- Joins an air gripper to a disc that stays on a robot's tool flange, so the gripper can be taken off and put back in the same place. Datum: the disc's face and axis.
- Disc: 16 mm centre hole, four M4 threads on a 62 mm circle at 45° to the gripper's long side, and a 5 mm pin 31 mm from the axis, across that side, which stands 5 mm out of the face.
- Gripper: body 62 x 35 mm, two M5 threads 48 mm apart along its long side, 10 mm deep, open only toward the robot.
- The four M4 must be reached with the gripper in place.
- Peaks: 23 N m tilting, 8.3 N m twisting.
- Low mass matters, as it counts against the payload.
- 1,500 a year.

The gripper can only be screwed on from behind, and the adapter only from the front. So I use two sets of screws that face opposite ways in one disc, 76 mm across and 14 mm thick.

The two M5 heads are sunk 7.5 mm into the robot side, which leaves a 6.5 mm web under them and hides them below the joint face. The four M4 heads are sunk in the front. At 45° on the 62 mm circle they sit 21.9 mm to the side, and a 7 mm head clears the 35 mm wide body by 0.9 mm, so a key passes beside it.

A 16 mm spigot, 2 mm high, centres the disc. The pin enters a slot that points at the axis: it fixes the angle but does not fight the spigot.

At 23 N m each M4 on the pulled side sees 23 / 0.044 / 2 = 260 N. The two M5 carry more, as a tilt across the gripper has only half its 35 mm width as a lever: 23 / 0.0175 / 2 = 660 N each. Tightened to 5 N m, each clamps with about 5 / (0.2 x 0.005) = 5000 N, so they hold. Aluminium 6061-T6 is ample, turned from bar and milled.

CAD program (build123d, mm):

```python
"""Gripper adapter. The disc's face is at z = 14, with the robot below it and the gripper above; x runs along the gripper's long side."""

import math
from collections import namedtuple
from types import SimpleNamespace as Sizes
from build123d import *

X, Y, Z = Vector(1, 0, 0), Vector(0, 1, 0), Vector(0, 0, 1)
SIDES = (1, -1)
PITCH = {2: 0.4, 2.5: 0.45, 3: 0.5, 4: 0.7, 5: 0.8, 6: 1, 8: 1.25, 10: 1.5}
TAP_DRILL = {2: 1.6, 2.5: 2.05, 3: 2.5, 4: 3.3, 5: 4.2, 6: 5, 8: 6.8, 10: 8.5}
CLEAR = {2: 2.4, 2.5: 2.9, 3: 3.4, 4: 4.5, 5: 5.5, 6: 6.6, 10: 11}
LEAD_IN, EDGE = 0.5, 0.3  # chamfer of a seat, and of a turned edge or a milled one that a hand meets
PIN_SLOT = Sizes(play=0.02, stray=1, flat=0.8)  # beyond the dowel's diameter, across and along; the flat in each end
PILOT = 2
O_RING = Sizes(cord=1.5, width=2, depth=1.15)  # face groove: 23% squeeze, 77% full
FLANGE = Sizes(d=44, t=8, spigot=40, spigot_t=5, recess=20, pcd=31.5, m=5, pin=5)
ADAPTER = Sizes(d=76, t=28, split=14, pilot=16, pcd=62, web=6.5, screws=48,
                chamfer=5)  # of the disc's rim; this part does not use it


def facing(spot, out):
    """The place at spot whose z points along out."""
    return Plane(Vector(spot), x_dir=Y if abs(out.X) > 0.9 else X, z_dir=out).location


def ring(centre, out, pcd, count, start=None):
    """A bolt circle; it straddles the axes unless a start angle is given."""
    start = 180 / count if start is None else start
    return [(facing(centre, out) * Rot(0, 0, start + 360 * k / count) * Pos(pcd / 2, 0, 0)).position for k in range(count)]


def moved(spots, step):
    return [Vector(spot) + step for spot in spots]


Cut = namedtuple("Cut", "name kind size depth spots out above open angle", defaults=(0, 0, 0))


def pin_slot(name, d, depth, spot, out):
    """Where a pilot or another pin locates, a dowel only clocks: its slot points at the z axis, so that their distance may stray."""
    width = d + PIN_SLOT.play
    return Cut(name, "pocket", (d + PIN_SLOT.stray, width, (width - PIN_SLOT.flat) / 2), depth, [spot], out, angle=out.Z * math.degrees(math.atan2(spot.Y, spot.X)))


ADAPTER_SCREWS = ring(Z * ADAPTER.t, Z, ADAPTER.pcd, 4)
ADAPTER_PIN = Vector(0, ADAPTER.pcd / 2, ADAPTER.split)
GRIPPER_SCREWS = [X * s * ADAPTER.screws / 2 for s in SIDES]
GRIPPER_ADAPTER_CUTS = [
    Cut("joint screw heads", "spot", 8, 4.5, ADAPTER_SCREWS, Z),
    Cut("joint screws", "drill", CLEAR[4], ADAPTER.t - ADAPTER.split + 0.5, ADAPTER_SCREWS, Z),
    Cut("gripper screw heads", "spot", 9.5, ADAPTER.t - ADAPTER.split - ADAPTER.web, moved(GRIPPER_SCREWS, Z * ADAPTER.split), -Z),
    Cut("gripper screws", "drill", CLEAR[5], ADAPTER.web + 1, moved(GRIPPER_SCREWS, Z * ADAPTER.t), Z),
    pin_slot("joint pin slot", FLANGE.pin, 6, ADAPTER_PIN, -Z)]


def slab(spot, out, size, length, mode=Mode.ADD, draft=0):
    """A rounded rectangle (width, height, corner) that stands on the spot."""
    with BuildSketch(facing(spot, out)) as outline:
        RectangleRounded(*size)
    extrude(outline.sketch, length, dir=out, taper=draft, mode=mode)


def cutter(cut):
    """What one cut takes away, down from z = 0."""
    deep = cut.above + cut.depth
    with BuildPart() as tool:
        if cut.kind == "groove":
            width, r, start, end = cut.size
            with BuildSketch():
                SlotArc(Edge.make_circle(r, start_angle=start, end_angle=end), width)
            extrude(amount=-deep)
        elif cut.kind == "gland":
            turn(stepped(-deep, [(cut.size + 2 * O_RING.width, 0)], [(cut.size, 0)], 0))
        elif isinstance(cut.size, tuple):
            slab(Z * 0, -Z, cut.size, deep)
        else:
            r = cut.size / 2
            wall = [(r + LEAD_IN, 0), (r, -LEAD_IN), (r, -deep)] if cut.kind == "bore" else [(r, 0), (r, -deep)]
            if cut.kind in ("tap", "ream"):
                core, run_out = pilot_hole(cut)
                wall += [(core / 2, -deep), (core / 2, -deep - run_out)]
            turn([(0, 0), *wall, (0, wall[-1][1])])
    return tool.part


def machine(cuts):
    tools = [facing(spot + cut.out * cut.above, cut.out) * Rot(0, 0, cut.angle) * tool
             for cut, tool in zip(cuts, map(cutter, cuts)) for spot in cut.spots]
    if tools:
        add(tools, mode=Mode.SUBTRACT)


def pilot_hole(cut):
    """The drill before a tap or reamer, and how much deeper it goes."""
    return (TAP_DRILL[cut.size], 2 * PITCH[cut.size]) if cut.kind == "tap" else (round(cut.size - 0.2, 1), 1)


def turn(profile, mode=Mode.ADD):
    """Revolves (radius, z) points about z."""
    with BuildSketch(Plane.XZ) as section:
        Polygon(*profile, align=None)
    revolve(section.sketch, Axis.Z, mode=mode)


def stepped(start, outside, inside, edge=EDGE):
    """The section of a turned piece from z = start: steps of (diameter, up to z), every outer corner chamfered."""
    def stairs(steps):
        starts = [start] + [z for _, z in steps]
        return [(d / 2, z) for (d, end), begin in zip(steps, starts) for z in (begin, end)]
    corners = [Vector(*p) for p in stairs(outside) + stairs(inside)[::-1]]
    profile = []
    for before, here, after in zip(corners[-1:] + corners, corners, corners[1:] + corners):
        a, b = here - before, after - here
        outer = edge and here.X > 0 and a.cross(b).Z > 0
        profile += [here - a.normalized() * edge, here + b.normalized() * edge] if outer else [here]
    return [(p.X, p.Y) for p in profile]


def gripper_adapter_profile():
    a = ADAPTER
    return stepped(a.split - PILOT, [(a.pilot - 0.03, a.split), (a.d, a.t)], [(0, a.t)], LEAD_IN)


profile = gripper_adapter_profile()
cuts = GRIPPER_ADAPTER_CUTS

with BuildPart() as piece:
    turn(profile)
    machine(cuts)

result = piece.part
```
